We need a holder for the sixteen contacts of one column in a network jack. x is from the column's middle, y back from the jack's face, z toward the host board at 25.1. Contacts are 0.35 mm thick, with 0.85 wide shanks, shoulders at z 23 and 0.7 wide barbs beyond. Tails are 1.27 apart across, alternating between y 13.4 and 15.94 for one port, 19.75 and 22.29 for the other; the tail at x -4.445 is in the rearward row of each. The first port's springs run forward at z 13 to 14.3, the second's below z 11.4, falling rearward. A plug swings the tips of the first port's springs back to y 12.2, below z 19. The holder enters from the rear: chamber 12.7 wide, 11.6 beyond z 22, front at y 11.9, cover at y 24; side tracks 13.8 x 2.2 at z 12.1; all widen rearward 0.5 degrees a side. Catches at y 4.6 face forward, 4.95 to 5.41 off the middle. Keep two LED leads, at x ±4.33, behind y 26.1; the cover is hollow there from z 10.6 to 23.1. Wave soldering, V0. Yearly need: 800,000.

Contacts with long forward runs can only enter lengthwise, tails first, so the underside is open and they are pressed toward the board face. The holder is moulded in PBT-GF30 V0.

Each row has a pocket whose back wall supports the shanks. Its roof narrows over 1.2 to guide the tails into holes 0.6 x 0.4. The 0.7 barbs bite 0.05 a side, and the shoulders stop under the 1.4 thick cap. An arch in the front clears the first port's springs.

Rails taper with the tracks, so they run free until nearly home. Four ribs are 0.03 oversize just above the tracks and taper to nothing at z 16.7; up to there they are crushed in the chamber and centre the holder. Two arms reach forward to the catches. They are 0.8 thick, 7.45 long and flex up to 0.4, which strains them 1.5 x 0.8 x 0.4 / 7.45² = 0.9%.

The cap stops at z 24.4, 0.7 short of the board. Two props at the rear reach y 26.1 and keep the LED leads back.

The model, in FreeCAD:

```python
"""Insert. Holds the sixteen contacts of one column, which are pressed in from its open underside."""

from math import radians, tan

import FreeCAD as App
import Part
from FreeCAD import Vector

HEIGHT = 25
DRAFT, PLAY, SIDE_PLAY = 0.5, 0.05, 0.1  # mouldings that slide together have SIDE_PLAY on each side
SHUT_OFF = 3  # the lean of every opening in which the two halves of a mould slide shut on each other
NEAR, FAR = 1, -1  # the first port, next to the host board, and the second
MID = HEIGHT / 2
WAYS, WAY_PITCH, TAIL_PITCH = 8, 1.02, 1.27
TAIL_Y, TAIL_STAGGER = {NEAR: 13.4, FAR: 19.75}, 2.54
RUN_W = 0.6  # width of a contact's forward run
ROOT_W = 0.6
TAIL_ROWS = [y + i * TAIL_STAGGER for y in TAIL_Y.values() for i in (0, 1)]
BAY_Y, REAR_Y, BAY_W = 11.9, 24, 11.6
CHAMBER_W = 12.7
RIM_Z = 22
TRACK_W = 13.8
TRACK_H = 2.2
WELL_W = (WAYS - 1) * WAY_PITCH + RUN_W + 2 * SIDE_PLAY
ARM_T, ARM_BARB, ARM_LEAD, BACKLASH = 0.8, 0.4, 1.2, 0.15
ARM_X, ARM_Y, ARM_H = 5.45, 4.6, 1.9
INSERT_TOP, SLOT_X, SLOT_Y, SLOT, SLOT_DEPTH = 24.4, 2.2, 17.9, (2.8, 0.7), 0.7
VENT_Y, VENT_D, DIMPLE, DIMPLE_DEPTH = 20.7, 1.1, (0.9, 0.6), 0.2
CAP_T, INSERT_WALL, POCKET_W, FUNNEL_H, HOLE_T = 1.4, 1, 10.2, 1.2, 0.4
INSERT_Z, ARCH_Z, TIP_ROOM = 11.05, 14.4, 19  # the far runs bear on the wall behind the near rows
CRUSH_R, CRUSH = 0.5, 0.04
CAP_Z, TRACK_Z = INSERT_TOP - CAP_T, INSERT_Z - PLAY + TRACK_H / 2
LED_X = 5.6
LEAD = 0.5
LEAD_PITCH = 2.54
LEAD_Y = {NEAR: 9.1, FAR: 26.4}
PROP_Y, PROP_Z = LEAD_Y[FAR] - LEAD / 2 - PLAY, (19.4, 21.4)  # props hold the far port's LED leads back
RELIEF = 0.4
CONTACTS = [(row, way) for row in (NEAR, FAR) for way in range(1, WAYS + 1)]


def lean(length, angle=DRAFT):
    return length * tan(radians(angle))


def way_place(row, way):
    """x of a contact's beam, and x and y of its tail. With the latch down, way 1 is on the left."""
    i = way - 1 if row == FAR else WAYS - way
    off = i - (WAYS - 1) / 2
    return off * WAY_PITCH, off * TAIL_PITCH, TAIL_Y[row] + (0 if i % 2 else TAIL_STAGGER)


def snap_arm(length):
    """Outline of an arm that reaches toward -y, with its barb toward +x at that length."""
    tip = -length - ARM_LEAD
    return [(0, 0), (-ARM_T, 0), (-ARM_T, tip), (0, tip), (ARM_BARB, -length - ARM_BARB / 2), (ARM_BARB, -length), (0, -length)]


def tapered_block(width, depth, height, base, angle=DRAFT):
    """Block that narrows upward from a rectangle centred on base."""
    x, y, inset = width / 2, depth / 2, lean(height, angle)
    block = Part.makeWedge(-x, 0, -y, -y + inset, -x + inset, x, height, y, y - inset, x - inset)
    return block.rotated(Vector(0, 0, 0), Vector(1, 0, 0), 90).translated(base)


def rectangle(width, front, back, z):
    """Level rectangular wire, centred on x = 0."""
    x = width / 2
    corners = [(-x, front), (x, front), (x, back), (-x, back), (-x, front)]
    return Part.makePolygon([Vector(cx, cy, z) for cx, cy in corners])


def board_recess(x, y, width, length, depth):
    """Box centred on x and y that goes down from the board face."""
    return Part.makeBox(width, length, depth, Vector(x - width / 2, y - length / 2, INSERT_TOP - depth))


def insert_arch():
    """Room in an insert's front for the near runs, and for the near beams' tips."""
    blocks = []
    floor = INSERT_Z - 1
    for width, end, top in ((POCKET_W, TAIL_ROWS[1], ARCH_Z), (WELL_W, TAIL_ROWS[0], TIP_ROOM)):
        spread = 2 * lean(top - floor, SHUT_OFF)
        blocks.append(
            tapered_block(
                width + spread,
                2 * (end - BAY_Y) + spread,
                top - floor,
                Vector(0, BAY_Y, floor),
                SHUT_OFF,
            )
        )
    return blocks[0].fuse(blocks[1])


length = REAR_Y - PLAY - BAY_Y
middle, tiers = BAY_Y + length / 2, [TRACK_Z, RIM_Z - SIDE_PLAY, INSERT_TOP]
tails = [way_place(*contact)[1:] for contact in CONTACTS]
backs = [y + HOLE_T / 2 for y in TAIL_ROWS]

# Rails that taper with their track, body and cap
rail_x, rail_z, spread = TRACK_W / 2 - SIDE_PLAY, TRACK_H / 2 - PLAY, lean(length)
rails = Part.makeWedge(
    -rail_x, BAY_Y, TRACK_Z - rail_z, TRACK_Z - rail_z - spread, -rail_x - spread,
    rail_x, BAY_Y + length, TRACK_Z + rail_z, TRACK_Z + rail_z + spread, rail_x + spread,
)
body = [
    tapered_block(
        width - 2 * SIDE_PLAY,
        length - 2 * lean(low - INSERT_Z),
        high - low,
        Vector(0, middle, low),
    )
    for width, low, high in zip((CHAMBER_W, BAY_W), tiers, tiers[1:])
]

# On each side: a snap arm, two ribs that are crushed in the chamber, and a prop for a far lead
outline = [
    Vector(x - ARM_X, y + BAY_Y, TRACK_Z - ARM_H / 2)
    for x, y in snap_arm(BAY_Y - ARM_Y + BACKLASH)
]
arm = Part.Face(Part.makePolygon(outline + outline[:1])).extrude(Vector(0, 0, ARM_H))
arms = [arm, arm.mirror(Vector(0, 0, 0), Vector(1, 0, 0))]

rib_places = [
    (side * (CHAMBER_W / 2 + lean(y - BAY_Y) + CRUSH - CRUSH_R), y)
    for y in (TAIL_ROWS[0], TAIL_ROWS[-1])
    for side in (-1, 1)
]
rib_h = PROP_Z[1] - TRACK_Z
ribs = [
    Part.makeCone(CRUSH_R, CRUSH_R - lean(rib_h), rib_h, Vector(x, y, TRACK_Z))
    for x, y in rib_places
]
prop_l = PROP_Y - REAR_Y + RELIEF
props = [
    tapered_block(
        INSERT_WALL,
        prop_l,
        PROP_Z[1] - TRACK_Z,
        Vector(side * (LED_X - LEAD_PITCH / 2), PROP_Y - prop_l / 2, TRACK_Z),
    )
    for side in (-1, 1)
]
moulding = rails.multiFuse(body + arms + ribs + props).removeSplitter()

# A pocket for each row of shanks: its back wall stops the heels, and its roof funnels the tails
for front, back in zip([BAY_Y, *backs], backs):
    depth = back - front - INSERT_WALL
    funnel = Part.makeLoft(
        [
            rectangle(POCKET_W, back - depth, back, CAP_Z - FUNNEL_H),
            rectangle(POCKET_W, back - HOLE_T, back, CAP_Z),
        ],
        True,
    )
    pocket = tapered_block(
        POCKET_W + 2 * lean(MID),
        depth + 2 * lean(MID),
        MID,
        Vector(0, back - depth / 2, CAP_Z - FUNNEL_H - MID),
    )
    moulding = moulding.cut(funnel).cut(pocket)
moulding = moulding.cut(insert_arch())

# Board face: holes that grip the barbs, shallow dimples and grooves at the tails, round sinks and two slots
holes = [board_recess(x, y, ROOT_W, HOLE_T, CAP_T) for x, y in tails]
dimples = [board_recess(x, y, *DIMPLE, DIMPLE_DEPTH) for x, y in tails if y < SLOT_Y]
grooves = [
    board_recess(x, (y + REAR_Y) / 2, ROOT_W, REAR_Y - TAIL_Y[FAR], DIMPLE_DEPTH)
    for x, y in tails
    if y == TAIL_Y[FAR]
]
sinks = [
    Part.makeCylinder(VENT_D / 2, SLOT_DEPTH, Vector(x, VENT_Y, INSERT_TOP - SLOT_DEPTH))
    for x, y in tails
    if y > VENT_Y
]
slots = [board_recess(x, SLOT_Y, *SLOT, SLOT_DEPTH) for x in (-SLOT_X, SLOT_X)]
for recesses in (holes, dimples, grooves, sinks, slots):
    moulding = moulding.cut(recesses)

result = moulding.removeSplitter()
Part.show(result)
```
